A crop-spraying drone stands on legs of round tube. This part joins the front right leg to the flat underside of a frame block. The datum is the centre of the bolt hole in that underside.

- Frame: an M8 screw comes down square to the underside and reaches 14 mm below it.
- Leg: tube 25.4 mm outside, 1.5 mm wall. Its axis passes through the datum and runs down and outward, 14.5° toward the drone's right in front view, and 17° forward in side view.
- The tube ends 28 mm from the datum along its axis. A 5.5 mm cross hole, 52 mm from the datum, lies square to the machine's length.
- Load: 750 N upward through the leg on a hard landing.
- Outdoors, wetted by spray liquid.
- 500 a year.

The leg leans in two directions, but the frame's face is flat and its screw stands square to it. I put the whole angle into one cut: a round socket, turned true to the leg, with its top milled off at 21.8°. The M8 thread is then tapped square to that slanted face, 16 mm deep for the screw's 14 mm.

6061-T6 bar turns well and needs no tool of its own at 500 a year. The body is 34 mm across with a 25.5 mm bore, which leaves a 4.25 mm wall round the tube. The bore is 42 mm deep and stops 28 mm from the datum, so about 8 mm of metal stays between it and the drilled end of the thread.

A 5.5 mm hole matches the tube's cross hole. Spot faces of 12 mm, cut 1.2 mm deep on both sides, give a bolt head and nut flat seats on the round body. The outside tapers over the last 8 mm toward the mouth.

CAD program (build123d, mm):

```python
"""Front right leg socket."""

import math
from build123d import *

CORNERS = {"rear right": (1, -1), "rear left": (-1, -1), "front right": (1, 1), "front left": (-1, 1)}
GEAR_D = 25.4
GEAR_SPLAY = 14.5
GEAR_RAKE = {-1: 10, 1: 17}
SOCKET_D, SOCKET_L, SOCKET_SOLID, SOCKET_BOLT, SOCKET_THREAD = 34, 70, 28, 52, 16
SOCKET_SEAT = 12, 1.2  # the spot faces for the cross bolt
PITCH = {3: 0.5, 4: 0.7, 5: 0.8, 6: 1, 8: 1.25, 10: 1.5, 12: 1.75}
CLEAR = {3: 3.4, 4: 4.5, 5: 5.5, 6: 6.6, 8: 9}


def sin(degrees):
    return math.sin(math.radians(degrees))


def cos(degrees):
    return math.cos(math.radians(degrees))


def tan(degrees):
    return math.tan(math.radians(degrees))


def outline(corners, plane=Plane.XY):
    """A face through corners (x, y), or (x, y, radius) where the corner is round."""
    points, spans = [Vector(c[0], c[1]) for c in corners], []
    for k, (corner, here) in enumerate(zip(corners, points)):
        back, on = (points[k - 1] - here).normalized(), (points[(k + 1) % len(points)] - here).normalized()
        radius, half = corner[2] if len(corner) > 2 else 0, back.get_angle(on) / 2
        run = radius / tan(half)
        spans.append((here + back * run, here + (back + on).normalized() * (radius / sin(half) - radius) if radius else None, here + on * run))
    edges = []
    for (start, middle, end), following in zip(spans, spans[1:] + spans[:1]):
        edges += [Edge.make_three_point_arc(start, middle, end)] if middle is not None else []
        edges += [Edge.make_line(end, following[0])] if (following[0] - end).length > 1e-6 else []
    face = Face(Wire(edges))
    return plane * (face if face.normal_at().Z > 0 else -face)


def section(corners):
    """The half section (radius, z) of a round piece."""
    return outline(corners, Plane.XZ)


def post(d, z0, z1, at=(0, 0), draft=0.0):
    """A round of diameter d at z0 that narrows toward z1."""
    plane, height = Plane((*at, z0), z_dir=(0, 0, z1 - z0)), abs(z1 - z0)
    return Solid.make_cone(d / 2, d / 2 - height * tan(draft), height, plane) if draft else Solid.make_cylinder(d / 2, height, plane)


def tapped(d, depth):
    """A blind tapped hole from z = 0 down, drilled three pitches deeper than its thread."""
    core, floor = math.floor((d - PITCH[d]) * 10 + 0.51) / 20, -depth - 3 * PITCH[d]
    return Solid.revolve(section([(0, 1), (d / 2, 1), (d / 2, -depth), (core, -depth), (core, floor), (0, floor - core * tan(20))]), 360, Axis.Z)


LEG_RAKE = {end: math.degrees(math.atan(tan(rake) * cos(GEAR_SPLAY))) for end, rake in GEAR_RAKE.items()}  # in the plane that holds the leg and the machine's length


def socket_face(side, end):
    """The slanted face of a leg socket, whose leg runs down z and whose cross bolt lies along x."""
    return Plane((0, 0, 0), z_dir=(sin(GEAR_SPLAY), side * end * cos(GEAR_SPLAY) * sin(LEG_RAKE[end]), cos(GEAR_SPLAY) * cos(LEG_RAKE[end])))


def socket(face, solid, length):
    """A turned socket for a tube of one inch, bolted by its slanted face."""
    r, bore = SOCKET_D / 2, GEAR_D / 2 + 0.05
    with BuildPart() as part:
        revolve(section([(0, 10), (r, 10), (r, 8 - length), (r - 2, -length), (bore + 0.5, -length), (bore, 0.5 - length), (bore, -solid), (0, -solid)]))
        split(bisect_by=face, keep=Keep.BOTTOM)
        add(face * tapped(8, SOCKET_THREAD), mode=Mode.SUBTRACT)
    return part.part


def leg_socket(side, end):
    with BuildPart() as part:
        add(socket(socket_face(side, end), SOCKET_SOLID, SOCKET_L))
        seats = [post(SOCKET_SEAT[0], way * (SOCKET_D / 2 - SOCKET_SEAT[1]), way * 20) for way in (1, -1)]
        add([Pos(Z=-SOCKET_BOLT) * Rot(Y=90) * hole for hole in (post(CLEAR[5], -20, 20), *seats)], mode=Mode.SUBTRACT)
    return part.part


result = leg_socket(*CORNERS['front right'])
```
